One blower in a biosafety cabinet feeds two filters through an airtight hood, of which this part is the top and both side walls; separate panels close it 233 mm in front of and behind the supply filter's middle. From that middle and the top of the filter's gasket, which is 1118 mm long outside and 20 mm wide, the blower's 226 × 228 mm mouth faces down at 139 mm height, 260 mm left and 29 mm back, and the exhaust tray needs a 520 × 320 mm opening at 404.5 mm height, 234 mm right and 31 mm back. Steel rings 20 mm wide and 3 mm thick clamp the fabric from inside round both openings, with M4 screws in rows 540 × 340 mm apart at the tray and 250 × 252 mm apart at the blower. The blower fills the space above its mouth as far as 125 mm left of the middle, and rods with springs 17 mm across hang 91 mm left and 559 mm right. Inside is up to 350 Pa more than outside; the blower moves on soft mounts, and for filter changes the tray sinks 80 mm and the gasket clamp's front rises 100 mm. Yearly need: 2,000.

Three neighbours move against each other, so a rigid duct would need sliding seals. Coated fabric, 1 mm thick, follows them and stays airtight. The panel is cut flat and creased warm over a form, in one strip from brim to brim, so no seam crosses its top.

- **Brims:** 20 mm wide at both ends, they are clamped on the gasket. This measures 508 mm from front to back, and the end panels' brims stop at the walls, so brims only as long as the 466 mm walls would leave 20 × 21 mm bare at each corner, where air can leak. An ear of that size at each end makes them 508 mm long. It butts against the end panel's brim, and an elastic adhesive sealant that suits the coating fills the joint. Brims that are only clamped would stay down when the clamp's front is raised, and catch the filter as it slides in. The same sealant therefore glues them to the clamp's underside, before both go into the cabinet together; a worn hood comes out with the clamp. The end panels' designer is asked to have their brims glued there too, along all 1078 mm, as the front one lies across the filter's way.
- **Lower part:** 1078 mm wide, it matches the opening inside the gasket and leaves the whole filter face free.
- **Step:** the top is at 139 mm under the blower and rises to 404.5 mm at 71 mm left of the middle. There it clears the blower by 54 mm.
- **Upper part:** at 610 mm wide it passes between the springs on the hanging rods with 11.5 mm on each side.
- **Openings:** each has a ring of 4.5 mm screw holes 10 mm outside its edge, 12 for the exhaust tray and 8 for the blower, so that the fabric is held all round.

CAD program (CadQuery, mm):

```python
"""Plenum hood. Coated fabric from the blower's mouth to both filters."""

import math
import cadquery as cq

T = 1.5
T_FRAME = 3
T_CLOTH = 1
SQUEEZED = 4
SEAL = 20
M4 = 4.5
HEIGHT = 1495
ROOF = HEIGHT - T
DECK = 820.5
SUPPLY, SUPPLY_Y = (1118, 508, 76), -359  # 44 x 20 x 3 in filter
EXHAUST, EXHAUST_AT = (610, 406, 152), (234, -328)  # 24 x 16 x 6 in filter
SUPPLY_Z = DECK + T + SQUEEZED
BRIM_Z = SUPPLY_Z + SUPPLY[2] + SQUEEZED
EXHAUST_Z = ROOF - SQUEEZED - EXHAUST[2]
CHOKE_Z = EXHAUST_Z - SQUEEZED - SEAL - T_FRAME  # under a rim of square tube, as wide as the seal
CHOKE_RING = 540, 340  # between its rows of screws
CHOKE_SCREWS = [(i * CHOKE_RING[0] / 6, k * CHOKE_RING[1] / 6) for i in (-3, -1, 1, 3) for k in (-3, -1, 1, 3) if 3 in (abs(i), abs(k))]
BLOWER_AT = (-355, -330, 1242)
SCROLL_W = 232
MOUTH = (-20, 210)
MOUTH_Z = -197
MOUTH_RING = (MOUTH[1] - MOUTH[0] + SEAL, SCROLL_W + SEAL)
MOUTH_SCREWS = [(i * MOUTH_RING[0] / 2, k * MOUTH_RING[1] / 2) for k in (-1, 1, 0) for i in (-1, 0, 1) if i or k]


def along_y(*corners):
    """Picks the edges that run along y through the given (x, z) corners."""
    return lambda e: any(math.hypot(e.Center().x - x, e.Center().z - z) < 0.1 for x, z in corners)


PLENUM_X, PLENUM_Y = SUPPLY[0] / 2 - SEAL, SUPPLY[1] / 2 - SEAL
PLENUM_STEP, PLENUM_LOW, PLENUM_HIGH = EXHAUST_AT[0] - EXHAUST[0] / 2, BLOWER_AT[2] + MOUTH_Z - BRIM_Z, CHOKE_Z - BRIM_Z
PLENUM_LINE = [(PLENUM_X, PLENUM_HIGH), (PLENUM_STEP, PLENUM_HIGH), (PLENUM_STEP, PLENUM_LOW), (-PLENUM_X, PLENUM_LOW)]

# Both sides of the cloth, from the right brim over the roof to the left brim
outside = [(PLENUM_X + SEAL, T_CLOTH), (PLENUM_X, T_CLOTH), *PLENUM_LINE, (-PLENUM_X, T_CLOTH), (-PLENUM_X - SEAL, T_CLOTH)]
inside = [
    (PLENUM_X + SEAL, 0),
    (PLENUM_X - T_CLOTH, 0),
    (PLENUM_X - T_CLOTH, PLENUM_HIGH - T_CLOTH),
    (PLENUM_STEP + T_CLOTH, PLENUM_HIGH - T_CLOTH),
    (PLENUM_STEP + T_CLOTH, PLENUM_LOW - T_CLOTH),
    (-PLENUM_X + T_CLOTH, PLENUM_LOW - T_CLOTH),
    (-PLENUM_X + T_CLOTH, 0),
    (-PLENUM_X - SEAL, 0),
]

hood = (
    cq.Workplane("XZ")
    .polyline(outside + inside[::-1])
    .close()
    .extrude(PLENUM_Y - T_CLOTH, both=True)
    .edges("|Y")
    .filter(along_y(outside[2], outside[3], outside[5], inside[1], inside[4], inside[6]))
    .fillet(2 * T_CLOTH)
    .edges("|Y")
    .filter(along_y(outside[1], outside[4], outside[6], inside[2], inside[3], inside[5]))
    .fillet(T_CLOTH)
)

choke = (
    cq.Workplane("XY", origin=(EXHAUST_AT[0], EXHAUST_AT[1] - SUPPLY_Y, 0))
    .rect(CHOKE_RING[0] - SEAL, CHOKE_RING[1] - SEAL)
    .pushPoints(CHOKE_SCREWS)
    .circle(M4 / 2)
    .extrude(PLENUM_HIGH)
)
mouth = (
    cq.Workplane("XY", origin=(BLOWER_AT[0] + sum(MOUTH) / 2, BLOWER_AT[1] - SUPPLY_Y, 0))
    .rect(MOUTH_RING[0] - SEAL, MOUTH_RING[1] - SEAL)
    .pushPoints(MOUTH_SCREWS)
    .circle(M4 / 2)
    .extrude(PLENUM_HIGH)
)

# Ears lengthen the brims over the gasket's corners, up to the end panels' brims; all are glued under the clamp
ears = (
    cq.Workplane("XY")
    .rect(2 * PLENUM_X + SEAL, 2 * PLENUM_Y + SEAL - T_CLOTH, forConstruction=True)
    .vertices()
    .rect(SEAL, SEAL + T_CLOTH)
    .extrude(T_CLOTH)
)

result = hood.union(ears).cut(choke).cut(mouth)
```
